- Large gear of the first stage that turns a palletizing robot on its base. A 45:1 reducer follows it.
- Pinion: 25 teeth, module 3, 20° pressure angle, 36 mm wide, each tooth 0.15 mm thin at the pitch circle; its axis is 150 mm away. It starts 5 mm below this gear's seat.
- Hub: 119.94 mm spigot through the gear, and a 164 mm flange below with six M8 threads on a 144 mm circle.
- Housing roof: 41 mm above the seat, screw heads included.
- Peak pinion torque 85 N m, at up to 3,000 rpm, both ways with frequent reversals.
- Runs in grease in a closed room.
- Play matters: the load hangs up to 3.21 m from the axis.
- The shop can't grind tooth flanks.
- Quantity: 400 a year.

The centre distance fixes the count: 2 × 150 / 3 − 25 = 75 teeth, a 3:1 step.

The peak tooth force is 85 / 0.0375 = 2.3 kN. On a 28 mm face that gives about 2,270 / (28 × 3 × 0.43) = 63 MPa at the root, so wear governs rather than breakage. I use 16MnCr5, hobbed and case-hardened to 60 HRC. The bore is ground afterwards, but the flanks stay as hardened.

Each tooth is 0.15 mm thin at the pitch circle, to leave room for hardening distortion. The pinion's teeth are as thin again, so the mesh has 0.3 mm of play. Behind the reducer that play is 0.3 / 112.5 / 45 × 3,210 = 0.19 mm at the load.

The 28 mm face lies wholly within the pinion's width. With 8 mm screw heads it stands 36 mm high under the 41 mm roof. The body is a plain disc with a 120 mm bore and six 9 mm holes.

CAD program (build123d, mm):

```python
"""Slew wheel."""

import math
from collections import namedtuple
from functools import cache
from build123d import *

def polar(radius, angle, centre=(0, 0)):
    return centre[0] + radius * math.cos(math.radians(angle)), centre[1] + radius * math.sin(math.radians(angle))


DRAFT = 1.5
PITCH = {3: 0.5, 4: 0.7, 5: 0.8, 6: 1, 8: 1.25, 10: 1.5, 12: 1.75, 16: 2, 20: 2.5}
CLEARANCE = {3: 3.4, 4: 4.5, 5: 5.5, 6: 6.6, 8: 9, 10: 11, 12: 13.5, 16: 17.5, 20: 22}
DRILL_POINT, JIG_POINT = 140, 118
REAM_ROOM = 0.6  # drilled beyond the end of a reamed hole
LEAD_IN = 0.8
Bolts = namedtuple("Bolts", "d length grip spots")


def circle_of(radius, count, first=0):
    return tuple(polar(radius, first + 360 * k / count) for k in range(count))


def corners_of(width, height):
    return tuple((x * width / 2, y * height / 2) for x, y in ((1, 1), (-1, 1), (-1, -1), (1, -1)))


MODULE = 3
WHEEL_TEETH = 75
BACKLASH = 0.15
WHEEL_WIDTH = 28
WHEEL_BORE = 120
WHEEL_BOLTS = Bolts(8, 40, WHEEL_WIDTH, circle_of(72, 6))


def belt(*rounds):
    """An outline drawn counterclockwise round circles (x, y, radius); a negative radius is a hollow curve."""
    if len(rounds) == 1:
        return Face(Wire.make_circle(rounds[0][2], Plane((*rounds[0][:2], 0))))
    lines = []
    for (x0, y0, r0), (x1, y1, r1) in zip(rounds, rounds[1:] + rounds[:1]):
        normal = math.degrees(math.atan2(y1 - y0, x1 - x0) - math.acos((r0 - r1) / math.hypot(x1 - x0, y1 - y0)))
        lines.append(Edge.make_line(polar(r0, normal, (x0, y0)), polar(r1, normal, (x1, y1))))
    arcs = [Edge.make_tangent_arc(a @ 1, a % 1, b @ 0) for a, b in zip(lines, lines[1:] + lines[:1])]
    return Face(Wire([edge for pair in zip(lines, arcs) for edge in pair]))


def disc(d, at=(0, 0)):
    return belt((*at, d / 2))


def oblong(width, height, radius, at=(0, 0)):
    return belt(*[(at[0] + x, at[1] + y, radius) for x, y in corners_of(width - 2 * radius, height - 2 * radius)])


def slab(outline, z0, z1, edge=0, draft=DRAFT):
    """The outline drawn from z0 to z1 with draft, and its far edge rounded."""
    way = 1 if z1 > z0 else -1
    sketch = Pos(0, 0, z0) * (outline if outline.normal_at().Z * way > 0 else -outline)
    with BuildPart() as block:
        extrude(sketch, abs(z1 - z0), taper=draft)
        if edge:
            fillet(block.faces().sort_by(Axis.Z)[-1 if way > 0 else 0].edges(), edge)
    return block.part


def barrel(d, z0, z1, at=(0, 0)):
    return Solid.make_cylinder(d / 2, abs(z1 - z0), Plane((*at, min(z0, z1))))


def turned(profile):
    """A solid of revolution about Z from its corners (diameter, z)."""
    with BuildPart() as piece:
        with BuildSketch(Plane.XZ):
            Polygon(*[(d / 2, z) for d, z in profile], align=None)
        revolve(axis=Axis.Z)
    return piece.part


Cut = namedtuple("Cut", "kind place size depth")


def cleared(place, bolts, past=0):
    """The clearance holes for a set of screws, in the piece that they clamp."""
    return [Cut("drill", place * Pos(*spot, bolts.grip), CLEARANCE[bolts.d], bolts.grip + past) for spot in bolts.spots]


def tap_drill(cut):
    """Diameter and depth of the hole under a thread."""
    return round(cut.size - PITCH[cut.size], 1), cut.depth + 2 * PITCH[cut.size]


def drill_tip(d, point=DRILL_POINT):
    return d / 2 / math.tan(math.radians(point / 2))


def point_before_reaming(d):
    """Large reamed holes are drilled with the jig's twist drills."""
    return JIG_POINT if d > 10 else DRILL_POINT


@cache
def cutter(kind, size, depth):
    if kind in ("face", "spot", "pocket"):
        return slab(oblong(*size) if isinstance(size, tuple) else disc(size), 0, -depth if kind == "pocket" else depth, draft=0)
    if kind == "bore":
        return turned([(0, 0), (size + 2 * LEAD_IN, 0), (size, -LEAD_IN), (size, -depth), (0, -depth)])
    if kind == "drill":
        return turned([(0, 1), (size, 1), (size, -depth), (0, -depth - drill_tip(size))])
    if kind == "ream":
        return turned([(0, 1), (size, 1), (size, -depth), (size - 0.3, -depth), (size - 0.3, -depth - REAM_ROOM), (0, -depth - REAM_ROOM - drill_tip(size - 0.3, point_before_reaming(size)))])
    core, deep = tap_drill(Cut(kind, None, size, depth))
    return turned([(0, 1), (size, 1), (size, -depth), (core, -depth), (core, -deep), (0, -deep - drill_tip(core))])


def machined(blank, cuts):
    """The blank less its faces, then its seats, then its holes."""
    with BuildPart() as piece:
        add(blank)
        for cut in cuts:
            if cut.kind == "face":
                add(cut.place * cutter(cut.kind, cut.size, cut.depth), mode=Mode.SUBTRACT)
        for kinds in (("pocket", "spot"), ("bore",), ("drill", "ream", "tap")):
            tools = [cut.place * cutter(cut.kind, cut.size, cut.depth) for cut in cuts if cut.kind in kinds]
            if tools:
                add(tools, mode=Mode.SUBTRACT)
    return piece.part


def gear_outline(teeth):
    """Involute teeth at 20 degrees, the first on +X."""
    pitch = MODULE * teeth / 2
    base, tip, root = pitch * math.cos(math.radians(20)), pitch + MODULE, pitch - 1.25 * MODULE

    def half(r):
        roll = math.acos(min(base / r, 1))
        return math.degrees((math.pi * MODULE / 2 - BACKLASH) / (2 * pitch) + math.tan(math.radians(20)) - math.radians(20) - math.tan(roll) + roll)

    start = max(base, root + 0.9)
    radii, foot, edges = (start, (start + tip) / 2, tip), half(start) + math.degrees(0.55 / root), []
    for k in range(teeth):
        middle = 360 * k / teeth
        rising, falling = [polar(r, middle - half(r)) for r in radii], [polar(r, middle + half(r)) for r in radii[::-1]]
        edges += [Edge.make_line(polar(root, middle - foot), rising[0]), Edge.make_three_point_arc(*rising), Edge.make_line(rising[-1], falling[0]), Edge.make_three_point_arc(*falling),
                  Edge.make_line(falling[-1], polar(root, middle + foot)), Edge.make_line(polar(root, middle + foot), polar(root, middle + 360 / teeth - foot))]
    return Face(Wire(edges))


def slew_wheel_cuts():
    return cleared(Pos(), WHEEL_BOLTS, 1)


with BuildPart() as wheel:
    extrude(gear_outline(WHEEL_TEETH), WHEEL_WIDTH, dir=(0, 0, 1))
    add(barrel(WHEEL_BORE, 0, WHEEL_WIDTH), mode=Mode.SUBTRACT)

result = machined(wheel.part, slew_wheel_cuts())
```
